- Holds a matched pair of angular contact bearings in an aluminium end plate, and centres a motor bracket on the same axis
- Pair: 17 mm outside, 12 mm wide in all; its outer end is level with the plate's outer face, its inner end stands 2.5 mm out of the inner face, where a retainer grips it and presses it outward
- Plate: 9.5 thick, bore 21, with a recess 24.4 x 1.6 on the inner side
- The retainer must touch the bearing, never this part
- Bracket: 21 mm bore, needs 1 mm of engagement beyond the plate
- A rotating collar, 9.5 mm across, passes through to the inner ring; its 15.5 mm rim runs 1.2 mm outside the bearing's face
- Force: 1.5 kN of clamping plus 890 N of thrust, outward
- Dry indoor air; brackets are changed now and then
- Yearly need: 500

Bracket and bearing must share an axis, so bore, lip, flange and pilot are turned in one chucking. Stainless 303 cuts well, and its bare pilot won't rust, nor wear as aluminium would when brackets are changed.

The outside is 20.98, an easy fit in plate and bracket. With a 17 mm bore the wall is 2 mm. The bore is 9.4 deep and ends in a lip 1 mm thick, open to 13.5, which stops the outer ring and clears the collar. Under 2.4 kN the lip shears at 2,400 / (π x 17 x 1) = 45 MPa.

A flange 24 x 1.5 on the inner side passes that force into the plate's recess, so no screws are needed. It lies 0.1 mm below the plate's face, out of the retainer's reach. At 10.4 long the nose stands 1 mm proud, 0.2 mm short of the turning rim.

The model, in build123d:

```python
"""Bearing sleeve."""

from build123d import *

LEAD_IN = 0.3  # chamfer at bores, spigots and edges
DRIVE_T = 9.5
BEARING_D = 17
SLEEVE_D = 21  # also the pilot of the motor bracket
SLEEVE_PROUD = 1
SLEEVE_FIT = 0.02
SLEEVE_SINK = 0.1  # under the plate's inner face, so that the retainer bears on the outer ring alone
SLEEVE_DEPTH = DRIVE_T - SLEEVE_SINK
SLEEVE_L = SLEEVE_DEPTH + SLEEVE_PROUD
SLEEVE_FLANGE_D = 24
SLEEVE_FLANGE_T = 1.5
LIP_D = 13.5
UP = (Align.CENTER, Align.CENTER, Align.MIN)
DOWN = (Align.CENTER, Align.CENTER, Align.MAX)
UNDERSIDE = Plane((0, 0, 0), x_dir=(-1, 0, 0), z_dir=(0, 0, -1))


def bore(d, depth):
    """A plain hole down from each current location."""
    Cylinder(d / 2, depth, align=DOWN, mode=Mode.SUBTRACT)


def lead_in(d):
    """The chamfer at the mouth of a hole."""
    Cone(d / 2, d / 2 + LEAD_IN, LEAD_IN, align=DOWN, mode=Mode.SUBTRACT)


with BuildPart() as sleeve:
    Cylinder(SLEEVE_FLANGE_D / 2, SLEEVE_FLANGE_T, align=UP)
    Cylinder((SLEEVE_D - SLEEVE_FIT) / 2, SLEEVE_L, align=UP)
    chamfer(sleeve.edges().sort_by(Axis.Z)[-1], LEAD_IN)
    with Locations(UNDERSIDE):
        bore(LIP_D, SLEEVE_L)
        bore(BEARING_D, SLEEVE_DEPTH)
        lead_in(BEARING_D)

result = sleeve.part
```
